We need 800,000 small shafts a year, four per toy quadcopter, each to hold a plastic gear and its propeller upright in two brass bushes at up to 7,100 rpm. From the lower bush's outer face, the upper bush's outer face lies 8.5 mm higher, both bores are 2.04 mm, and the gear sits above them with a blind bore of 1.96 mm for its first 5.2 mm and 1.56 mm for the next 4.5 mm. The shaft goes in from below after the gear is in place, must leave the rotor 0.3 mm of end float, and takes 0.6 N of upward thrust and about 0.7 N of side load from the teeth, outdoors in dry weather.

Thrust pulls the gear upward, so the shaft needs a shoulder below the lower bush. A 3.6 mm head, 0.9 mm thick, gives it: 0.6 N on about 6.9 mm² is 0.09 MPa. Heading it from 2 mm stainless wire makes head and journal in one piece without chips, which suits this volume; 304 also resists damp.

The length sets the float. From head to gear it must be 8.5 + 0.3 = 8.8 mm, and the gear's bore is 9.7 mm deep, so the shaft measures 18.5 mm under its head and is pressed in until it stops.

The last 4.5 mm is stepped down to 1.6 mm. That leaves room for a rolled knurl that grips the gear yet stays below the journal's diameter, so it passes the bushes without scoring them. A short cone joins the two diameters. Left plain, this end would be only 0.04 mm larger than its bore, a grip that plastic can lose as it creeps. So twelve ridges are rolled on it, to 1.8 mm over their crests: they bite 0.12 mm deep into the gear all round, and clear the bushes by as much. The metal for them comes out of the grooves between, which go down to 1.36 mm. The steel is not hardened, and a hard crash can bend it.

The model, in FreeCAD:

```python
"""Rotor shaft."""

import FreeCAD as App
import Part
from FreeCAD import Vector

SHAFT_D = 2
SHAFT_LENGTH = 18.5
SHAFT_HEAD = (3.6, 0.9)
KNURL_D = 1.6  # before rolling
KNURL_LENGTH = 4.5
KNURL_CREST_D, KNURL_ROOT_D, KNURL_RIDGES = 1.8, 1.36, 12  # as rolled; the crests pass the bushes untouched


def shaft_profile():
    crest = KNURL_CREST_D / 2
    r, neck, step, (head_d, head) = SHAFT_D / 2, KNURL_D / 2, SHAFT_LENGTH - KNURL_LENGTH, SHAFT_HEAD
    return [(0, -head), (head_d / 2 - 0.2, -head), (head_d / 2, 0.2 - head), (head_d / 2, 0), (r, 0), (r, step - 0.35), (neck, step),
            (neck, step + 0.4), (crest, step + 0.6), (crest, SHAFT_LENGTH - 0.5), (neck - 0.15, SHAFT_LENGTH), (0, SHAFT_LENGTH)]


points = [Vector(x, 0, z) for x, z in shaft_profile()]
profile = Part.Face(Part.makePolygon(points + points[:1]))
shaft = profile.revolve(Vector(0, 0, 0), Vector(0, 0, 1), 360)

# Grooves of the knurl, open at the shaft's end
root = KNURL_ROOT_D / 2
z = SHAFT_LENGTH - KNURL_LENGTH + 0.3
triangle = Part.makePolygon([Vector(root, 0, z), Vector(root + 0.24, -0.24, z), Vector(root + 0.24, 0.24, z), Vector(root, 0, z)])
groove = Part.Face(triangle).extrude(Vector(0, 0, KNURL_LENGTH))
grooves = [groove.rotated(Vector(0, 0, 0), Vector(0, 0, 1), i * 360 / KNURL_RIDGES) for i in range(KNURL_RIDGES)]
shaft = shaft.cut(grooves)

result = shaft
Part.show(result)
```
